- The platform of a street skateboard: the rider stands on it, and steps on either end to lift the other.
- Carries 1,000 N midway between axles 422 mm apart, outdoors.
- Two wheel units bolt underneath, their screw patterns centred 204 mm either side of the middle. Each has four 10-32 screws at 53.98 x 41.28 mm, with 82 degree heads 9.8 mm across that must lie flush.
- Each unit needs a flat 53 mm wide, from 35.5 mm inward to 41 mm outward of its pattern's centre.
- The screws are 22.2 mm long and also pass a 4.5 mm plate and a 5.95 mm nut.
- The axles lie 54 mm below the underside, on 52 mm wheels. Stepping on one end must lift the far wheels 200 mm.
- At least 700 x 180 mm overall, at most 1.6 kg. Feet must feel the edges.
- 20,000 a year. The press bends panels one way only.

The deck has to be a light beam, a lever at both ends and a dished platform.

- **Material:** maple plywood, 10.5 mm thick. The screws then stand 1.25 mm past their nuts. At 792 x 204 mm it weighs about 1.1 kg.
- **Kicks:** both ends rise at 18 degrees, starting 250 mm from the middle, 5 mm beyond the plates. The far wheels lift 233 mm at the worse end; flat ends of the same length would give 167 mm.
- **Concave:** a 56 mm flat takes the 53 mm plates, and the sides curve up about 6.5 mm to the rails for the feet.
- **Process:** the press can form the kicks or the concave, not both. The kicks are pressed into a 17 mm lay-up and the concave is routed from both faces. This costs 1.6 times the veneer.
- **Edges and holes:** the rim is rounded to 4.5 mm. The holes are 5.1 mm, countersunk from the top.

The model, in CadQuery:

```python
"""Deck: x runs toward the nose from the middle between the two screw patterns, z up from the underside.

The nose is 20 mm longer than the tail, so the middle of the deck's length is at x = 10.
"""

import math
import cadquery as cq

DECK_W, NOSE, TAIL = 204, 406, 386
TIP_R, TIP_ANGLE, CORNER_R, CORNER_ANGLE = 140, 7, 89, 68
DECK_T, EDGE_R = 10.5, 4.5
FLAT_W, CONCAVE_R, CONCAVE_ARC = 56, 390, 15  # flat under the trucks, rising 6.5 mm to the rails
KICK_X, KICK_R, KICK_ANGLE = 250, 150, 18
WHEELBASE = 354  # between the inner screws
HOLES_X, HOLES_Y, HOLE_D = 53.98, 41.28, 5.1  # standard four-hole truck pattern, 2 1/8 x 1 5/8 inch
SCREW_HEAD_D = 9.8
SCREW_HEAD_ANGLE = 82


def sin(a): return math.sin(math.radians(a))


def cos(a): return math.cos(math.radians(a))


TRUCK_X = (WHEELBASE + HOLES_X) / 2
HOLES = [(x, y) for x in (-HOLES_X / 2, HOLES_X / 2) for y in (-HOLES_Y / 2, HOLES_Y / 2)]
DECK_HOLES = [(truck + x, y) for truck in (-TRUCK_X, TRUCK_X) for x, y in HOLES]


def end_points(tip):
    """From the tip to the rail: the ends of the three arcs, with a point midway on each."""
    turned = TIP_ANGLE + CORNER_ANGLE
    flank_r = (DECK_W / 2 - (TIP_R - CORNER_R) * sin(TIP_ANGLE) - CORNER_R * sin(turned)) / (1 - sin(turned))
    points, angle = [(tip, 0)], 0
    for r, turn in ((TIP_R, TIP_ANGLE), (CORNER_R, CORNER_ANGLE), (flank_r, 90 - turned)):
        x, y = points[-1]
        cx, cy = x - r * cos(angle), y - r * sin(angle)
        points += [(cx + r * cos(a), cy + r * sin(a)) for a in (angle + turn / 2, angle + turn)]
        angle += turn
    return points


def deck_outline():
    """Parallel rails, and at each end a tip, two corners and two flanks."""
    nose = end_points(NOSE)
    tail = [(-x, y) for x, y in reversed(end_points(TAIL))]
    outline = cq.Workplane("XY").moveTo(*nose[0])
    for mid, end in zip(nose[1::2], nose[2::2]):
        outline = outline.threePointArc(mid, end)
    outline = outline.lineTo(*tail[0])
    for mid, end in zip(tail[1::2], tail[2::2]):
        outline = outline.threePointArc(mid, end)
    return outline.mirrorX()


def deck_layer(low, high):
    """What lies between two heights over the underside, with the concave and both kicks."""
    spine = (
        cq.Workplane("XZ")
        .lineTo(KICK_X, 0)
        .tangentArcPoint((KICK_R * sin(KICK_ANGLE), KICK_R * (1 - cos(KICK_ANGLE))))
        .line(DECK_W * cos(KICK_ANGLE), DECK_W * sin(KICK_ANGLE))
        .wire()
    )

    def concave(z, angle, side):
        r = CONCAVE_R - z
        return side * (FLAT_W / 2 + r * sin(angle)), CONCAVE_R - r * cos(angle)

    layer = (
        cq.Workplane("YZ")
        .moveTo(-FLAT_W / 2, low)
        .lineTo(FLAT_W / 2, low)
        .threePointArc(concave(low, CONCAVE_ARC / 2, 1), concave(low, CONCAVE_ARC, 1))
        .lineTo(*concave(high, CONCAVE_ARC, 1))
        .threePointArc(concave(high, CONCAVE_ARC / 2, 1), (FLAT_W / 2, high))
        .lineTo(-FLAT_W / 2, high)
        .threePointArc(concave(high, CONCAVE_ARC / 2, -1), concave(high, CONCAVE_ARC, -1))
        .lineTo(*concave(low, CONCAVE_ARC, -1))
        .threePointArc(concave(low, CONCAVE_ARC / 2, -1), (-FLAT_W / 2, low))
        .close()
        .sweep(spine, transition="transformed")
        .mirror("YZ", union=True)
    )
    return layer.intersect(deck_outline().extrude(DECK_W, both=True))


deck = deck_layer(0, DECK_T)
deck = (
    deck.faces()
    .filter(lambda f: abs(f.normalAt().z) < 0.01)
    .edges("not |Z")
    .fillet(EDGE_R)
)
deck = (
    deck.copyWorkplane(cq.Workplane("XY", origin=(0, 0, DECK_T)))
    .pushPoints(DECK_HOLES)
    .cskHole(HOLE_D, SCREW_HEAD_D, SCREW_HEAD_ANGLE)
)

result = deck
```
